Halfway along a size 25 guide rail, 23 mm wide, a support is wanted for the inner side of a long sheet cover that hangs over the rail. The cover's underside is 59.5 mm above the rail's top and is fixed there by one M5 screw; the rail's own M6 screw holes lie 30 mm either way from the middle, and the carriages come to within 87 mm of the middle from both ends, where 25 mm must stay open for fingers. Allow for a person leaning on the cover with 500 N in any direction, and for 40 supports a year.

The nearest threads are the rail's own, so the post stands on the rail and borrows two of its screws. Longer M6 screws pass through the foot and the rail into the bed below. The foot is 80 long and 16 high, which leaves 47 to the nearest carriage.

An upside-down T, laser-cut from 15.9 mm S235, needs no weld and no bend, and it stays within the rail's 23 width. Pushed sideways with 500 N at the top, the 24 wide stem sees 21.7 N m just above the foot, about 22 MPa. The thickness also gives the M5 thread in the head enough metal all round; it is 10 deep. Two 6.6 holes through the foot are drilled after cutting. The inner corners are rounded by 4, and zinc plating protects the post under the cover.

The model, in build123d:

```python
"""Beam post."""

import math
from functools import cache
from build123d import *

SHEET = 1.52
HEAVY = 15.88
PITCH = {3: 0.5, 4: 0.7, 5: 0.8, 6: 1, 8: 1.25, 10: 1.5, 12: 1.75}
CLEAR = {3: 3.4, 4: 4.5, 5: 5.5, 6: 6.6, 8: 9, 10: 11, 12: 13.5}
SINK = 2


def tan(angle):
    return math.tan(math.radians(angle))


RAIL_H = 22
RAIL_PITCH = 60
BED_TOP = 704
CRADLE_RAIL_Z = BED_TOP - SINK
BEAM_TOP = 785
BRACKET_TAP = 10
BEAM_POST_FOOT, BEAM_POST_W, BEAM_POST_HOLES = (80, 16), 24, (-RAIL_PITCH / 2, RAIL_PITCH / 2)
CUT = Mode.SUBTRACT
X, Y, Z = Vector(1, 0, 0), Vector(0, 1, 0), Vector(0, 0, 1)
AXES = {"X": X, "Y": Y, "Z": Z}
UPWARD = (Align.CENTER, Align.CENTER, Align.MIN)


def spot(axis, along, u, v):
    """A point on an axis-parallel line; u and v are the other two coordinates in the order x, y, z."""
    return Vector({"X": (along, u, v), "Y": (u, along, v), "Z": (u, v, along)}[axis])


def rounds(d, axis, a, b, at=((0, 0),), mode=Mode.ADD):
    with Locations(*(Plane(spot(axis, min(a, b), u, v), z_dir=AXES[axis]) for u, v in at)):
        Cylinder(d / 2, abs(b - a), align=UPWARD, mode=mode)


def holes(d, axis, a, b, at=((0, 0),)):
    rounds(d, axis, a, b, at, CUT)


def blind_taps(d, axis, mouth, depth, at=((0, 0),)):
    """Blind threads, to depth from the mouth (negative: against the axis), over the tap drill and its point."""
    way, core = math.copysign(1, depth), d - PITCH[d]
    floor = mouth + depth + way * 3 * PITCH[d]
    holes(d, axis, mouth, mouth + depth, at)
    holes(core, axis, mouth, floor, at)
    with Locations(*(Plane(spot(axis, floor, u, v), z_dir=AXES[axis] * way) for u, v in at)):
        Cone(core / 2, 0, core / 2 / tan(59), align=UPWARD, mode=CUT)


BEAM_POST_Z = CRADLE_RAIL_Z + RAIL_H
BEAM_POST_H = BEAM_TOP - SHEET - BEAM_POST_Z


@cache
def make_beam_post():
    """Stands on the middle of a rail, where no carriage comes, and carries the inner side of a beam cover."""
    length, high = BEAM_POST_FOOT
    with BuildPart() as part:
        with BuildSketch(Plane.XZ) as outline:
            right = [(length / 2, 0), (length / 2, high), (BEAM_POST_W / 2, high), (BEAM_POST_W / 2, BEAM_POST_H)]
            Polygon(*right, *((-x, z) for x, z in reversed(right)), align=None)
            fillet([v for v in outline.vertices() if v.Y > 1], 4)
        extrude(amount=HEAVY / 2, both=True)
        holes(CLEAR[6], "Z", 0, high, [(x, 0) for x in BEAM_POST_HOLES])
        blind_taps(5, "Z", BEAM_POST_H, -BRACKET_TAP)
    return part.part


result = make_beam_post()
```
